Datum: the gearcase's flat top (z = 0) and the steering axis.
- Turning half of a steering bearing; it also carries the drive motor and closes the gearcase.
- Balls: forty of 12 mm on a 222 circle at z = 15. The fixed ring round them has a 224 land and its top at z = 29.
- Motor: 190 across, 85 spigot, four M6 on a 168 circle, angles free. It must come off with the gearcase shut.
- Gearcase: ten M8 tapped holes, at 14, 27, 90 and 120 degrees on a 176 circle and at (−43.5, 34), all mirrored in y; 5 mm dowels at (−55.5, 0) and (56, −66). Beside the breather its top ends at x = −74.
- From below, a 90 mm bearing cap is pressed in, 6 thick.
- Oil filler and breather, M10 x 1, at (−59, ±17); the breather must work under the motor.
- Flat rubber seals, 2 thick, above and below the balls; their lips run on the fixed ring's faces at z = 23.4 and z = 5.
- Load: 9.8 kN upward, 5.8 kN sideways, 1.75 kNm tilting.
- 2,000 a year.

Race and motor plate are one piece, which saves a joint between them. The race needs a hard surface over a tough core, so I use 42CrMo4: a forged ring, turned and drilled, with the race induction hardened and ground.

The race is a gothic arch of radius 6.3. With a like arch in the fixed ring, each ball is touched at four points, so a single row takes both the load and the tilt.

The plate is 15 thick, with a 192 recess for the motor. Screw heads sit in counterbores 8 deep, flush under the motor's flange. The motor's M6 holes are blind, 8 deep, so they never reach the oil. They stand at 0, 164.5, 230 and 295 degrees, between the gearcase screws, and the uneven spacing lets the motor fit one way only.

Filler and breather sit in recesses 9 deep. A slanted 3 mm hole leads from the breather's recess out through the underside, so it breathes with the motor on.

CAD program (build123d, mm):

```python
"""Inner ring. Inner race and motor plate in one. The motor sits in the opening, 85 H8, and has four M6 of its own."""

from math import acos, asin, cos, radians, sin, sqrt
from build123d import *

lead_in = 0.5
edge_break = 0.4  # on the cut edges and mouths that a hand meets
ring_bottom = 5
race_d, race_z, ball_d = 222, 15, 12
race_arc, race_play = 6.3, 0.02  # gothic arch, four points of contact
inner_d, rim_d, rim_top, recess_d, plate_top, opening_d = 220, 200, 26, 192, 15, 85
relief_d, relief_h = 90, 6.5  # the input cap's seat under the motor opening
top_seal_d, top_seal_z = 197, 23
seal_groove = 1.7
seal_lift = 0.4
low_seal_z = ring_bottom + seal_lift - seal_groove
low_seal_d = 216
screw_circle, screw_angles, inner_screw = 176, (90, 120), (-43.5, 34)
leg_screw_angles = (14, 27)


def both_sides(angles, *more):
    places = [*((screw_circle / 2 * cos(radians(a)), screw_circle / 2 * sin(radians(a))) for a in angles), *more]
    return [(x, side * y) for side in (1, -1) for x, y in places]


plate_screws, leg_screws = both_sides(screw_angles, inner_screw), both_sides(leg_screw_angles)
plate_hole = 9
plate_head_d = 14
plate_head_h = 8
oil_ports, oil_recess_d, oil_seat_z, oil_thread = [(-59, 17), (-59, -17)], 20, 6, 10
vent_d, vent_z, vent_dip = 3, 7, 30  # from the breather's recess out through the plate's underside, so that it breathes under the motor
dowels = [(-55.5, 0), (56, -66)]
dowel_d = 5
motor_circle, motor_angles, motor_thread, motor_depth = 168, (164.5, 230, 295, 360), 6, 8  # uneven, so that the motor fits one way only


def polar(radius, angle):
    return radius * cos(angle), radius * sin(angle)


def round_bar(radius, start, end, plane=Plane.XY, at=(0, 0), end_radius=None):
    """A cylinder or cone along the plane's normal."""
    base = Plane(plane.from_local_coords((*at, start)), plane.x_dir, plane.z_dir)
    return Solid.make_cone(radius, end_radius, end - start, base) if end_radius else Solid.make_cylinder(radius, end - start, base)


def race_points(side, land, stock=0.0, count=8):
    """The gothic arch from its lower lip to its upper one. side: 1 in the outer ring, -1 in the inner."""
    off, arc = (race_arc - ball_d / 2 - race_play) / sqrt(2), race_arc - stock
    lip, apex = acos((abs(land - race_d / 2) + off) / arc), asin(off / arc)
    upper = [(arc * cos(a) - off, arc * sin(a) - off) for a in (apex + (lip - apex) * k / count for k in range(count + 1))]
    return [(race_d / 2 + side * r, race_z + z) for r, z in [(r, -z) for r, z in upper[:0:-1]] + upper]


def ring_section(outline, side, land):
    """A ring's half section: straight from the race's upper lip round to its lower one, then the two arcs."""
    race = race_points(side, land, count=2)
    with BuildSketch(Plane.XZ) as section:
        with BuildLine():
            Polyline(race[-1], *outline, race[0])
            ThreePointArc(*race[:3])
            ThreePointArc(*race[2:])
        make_face()
    return section.sketch


def inner_ring_outline():
    land, rim, recess, opening = inner_d / 2, rim_d / 2, recess_d / 2, opening_d / 2
    return [(land, top_seal_z - lead_in), (land - lead_in, top_seal_z), (top_seal_d / 2, top_seal_z), (top_seal_d / 2, top_seal_z + seal_groove), (rim, top_seal_z + seal_groove),
            (rim, rim_top - edge_break), (rim - edge_break, rim_top), (recess + 1, rim_top), (recess, rim_top - 1), (recess, plate_top), (opening + lead_in, plate_top), (opening, plate_top - lead_in),
            (opening, relief_h), (relief_d / 2, relief_h), (relief_d / 2, lead_in), (relief_d / 2 + lead_in, 0), (land - lead_in, 0), (land, lead_in),
            (land, low_seal_z), (low_seal_d / 2, low_seal_z), (low_seal_d / 2, low_seal_z + seal_groove), (land, low_seal_z + seal_groove)]


def motor_holes():
    return [polar(motor_circle / 2, radians(angle)) for angle in motor_angles]


def vent_plane():
    """Its normal points down the vent, from the wall of the breather's recess."""
    x, y = oil_ports[0]
    return Plane((x - oil_recess_d / 2, y, vent_z), (0, 1, 0), (-cos(radians(vent_dip)), 0, -sin(radians(vent_dip))))


with BuildPart() as ring:
    revolve(ring_section(inner_ring_outline(), -1, inner_d / 2))
    with Locations(Plane.XY.offset(plate_top)):
        with Locations(*plate_screws, *leg_screws):
            CounterBoreHole(plate_hole / 2, plate_head_d / 2, plate_head_h)
        with Locations(*oil_ports):
            CounterBoreHole(oil_thread / 2, oil_recess_d / 2, plate_top - oil_seat_z)
        with Locations(*dowels):
            Hole(dowel_d / 2 + 0.01)
        with Locations(*motor_holes()):
            Hole(motor_thread / 2, motor_depth)
    floor = ring.edges().filter_by_position(Axis.Z, plate_top - 0.1, plate_top + 0.1)
    chamfer([edge for edge in floor if edge.radius < oil_recess_d], edge_break)
    add(round_bar(vent_d / 2, -vent_d, 3 * vent_z, vent_plane()), mode=Mode.SUBTRACT)

result = ring.part
```
